Sprung rails press on the tops of milk cages riding on a robot's fork, and this part, at the outer end of each outer rail, keeps the last cage from sliding off. The rail is a stainless tube, 50 mm wide and 20 high with 2 mm walls, open at its end. Take that end and the rail's underside as datum: the cage's top edge lies level with the underside, 5 mm short of the end. Pulling away at 0.5 m/s² with 500 kg aboard puts up to 250 N on one part. When the vehicle backs in over standing cages, the rail's underside passes 58 mm above them. The place is cold, wet and close to food. The yearly number is 180.

The cage has to meet something just behind its top edge, yet the rail must still pass over standing cages. A short lip hanging 18 mm below the rail does that and leaves 40 mm of the 58.

It is one strip of 4 mm stainless 304, 50 mm wide like the rail, laser-cut and bent once. The upright leg is welded over the tube's end and nearly closes it against dirt. Below it the strip turns 45° down and outwards. A cage that stands a little too far out meets this slope as it rises. Four rails share the clamping force of 1000 N, so near the bend each lip bears some 250 N, and at a friction of 0.2 the two slopes push the cage inwards with some 330 N. That shifts an empty cage, but a full one of 220 kg takes over 430 N to slide on the fork, and stays where it is with its edge on the slope.

In its normal place the cage's edge touches close to the bend, where there is hardly any lever. At the lip's tip it is worse. The rail gives way by only 11 mm, so a cage whose edge is 18 mm down the lip holds the arms too high for the other rails to touch, and the two lips bear the whole 1000 N, 500 N each. They then push a full cage inwards with some 670 N, and it takes some 630 N to slide, which is too close to count on: it can rest there. The 45° slope adds 500 N outwards to the 500 N upwards: 500 N × 20 mm + 500 N × 18 mm = 19 N m would give 570 MPa in a section of 50 × 2 mm, far above the yield of 304, about 210 MPa, and still 253 MPa at 3 mm. The strip is therefore 4 mm thick, which brings the stress down to 143 MPa. Its metal lies on the side away from the cage, so the thickness takes nothing from the 40 mm.

The model, in build123d:

```python
"""Rail lip. The origin is at the middle of the rail's end, level with the rail's top: the underside, the brief's datum, is at z = -20. +Y points outwards."""

from math import atan2, degrees, tan
from build123d import *

Y = Vector(0, 1, 0)
SEAM = 0.2
LIP_T = 4  # a cage at the lip's tip would bend 2 or 3 mm
RAIL = (50, 20, 2)


def inset(corners, normal, amounts):
    """The polygon with each edge moved inward by its amount; the corners run anticlockwise about the normal."""
    ways = [(b - a).normalized() for a, b in zip(corners, [*corners[1:], corners[0]])]
    starts = [a + normal.cross(way) * amount for a, way, amount in zip(corners, ways, amounts)]
    across = [normal.cross(way) for way in ways]
    return [starts[k - 1] + ways[k - 1] * ((starts[k] - starts[k - 1]).dot(across[k]) / ways[k - 1].dot(across[k])) for k in range(len(corners))]


def folded(facets, t, r, inward, relief=0):
    """In the open part: sheet metal of thickness t with its outer skin on the facets, and the metal of the first on the side inward.
    Each facet is a flange, bent at inside radius r from the first facet that shares an edge with it; other shared edges are open corner seams.
    Each bend stops short of its flange's ends by relief."""
    facets = [[Vector(p) for p in facet] for facet in facets]
    edges = lambda facet: list(zip(facet, [*facet[1:], facet[0]]))
    normal = lambda facet: sum((a.cross(b) for a, b in edges(facet)), Vector()).normalized()
    shared = lambda one, other: [(i, j) for i, e in enumerate(edges(one)) for j, f in enumerate(edges(other)) if e[0] == f[1] and e[1] == f[0]]
    if normal(facets[0]).dot(Vector(inward)) > 0:
        facets[0].reverse()
    setbacks, bends = [[0] * len(facet) for facet in facets], []
    for k, facet in enumerate(facets[1:], 1):
        if not any(shared(earlier, facet) for earlier in facets[:k]):
            facet.reverse()
        for count, (n, i, j) in enumerate((n, *pair) for n in range(k) for pair in shared(facets[n], facet)):
            a, b = edges(facets[n])[i]
            angle = atan2(normal(facets[n]).cross(normal(facet)).dot((b - a).normalized()), normal(facets[n]).dot(normal(facet)))
            setbacks[n][i] = setbacks[k][j] = (t + SEAM if count else r + t * (angle > 0)) * tan(abs(angle) / 2)
            bends += [] if count else [(n, i, k, j, angle)]
    flats = [inset(facet, normal(facet), amounts) for facet, amounts in zip(facets, setbacks)]
    solids = [Solid.extrude(Face(Wire.make_polygon(flat)), normal(flat) * -t) for flat in flats]
    for n, i, k, j, angle in bends:
        (a, b), (d, c), out = edges(flats[n])[i], edges(flats[k])[j], normal(flats[n])
        way = (b - a).normalized()
        a, b = a + way * (max((c - a).dot(way), 0) + relief), b + way * (min((d - b).dot(way), 0) - relief)
        axis = Axis(a - out * (r + t), way) if angle > 0 else Axis(a + out * r, -way)
        solids.append(Solid.revolve(Face(Wire.make_polygon([a, b, b - out * t, a - out * t])), degrees(abs(angle)), axis))
    add(solids[0].fuse(*solids[1:], tol=1e-5))


def swept(points, along, plane=Plane.XY):
    """The facets of a bent strip: a line of points in the plane, drawn out over the span along."""
    return [[plane.from_local_coords((*p, w)) for p, w in ((a, along[0]), (b, along[0]), (b, along[1]), (a, along[1]))] for a, b in zip(points, points[1:])]


with BuildPart() as part:
    folded(swept([(0, -1), (0, -RAIL[1]), (18, -RAIL[1] - 18)], (-RAIL[0] / 2, RAIL[0] / 2), Plane.YZ), LIP_T, 4, Y)

result = part.part
```
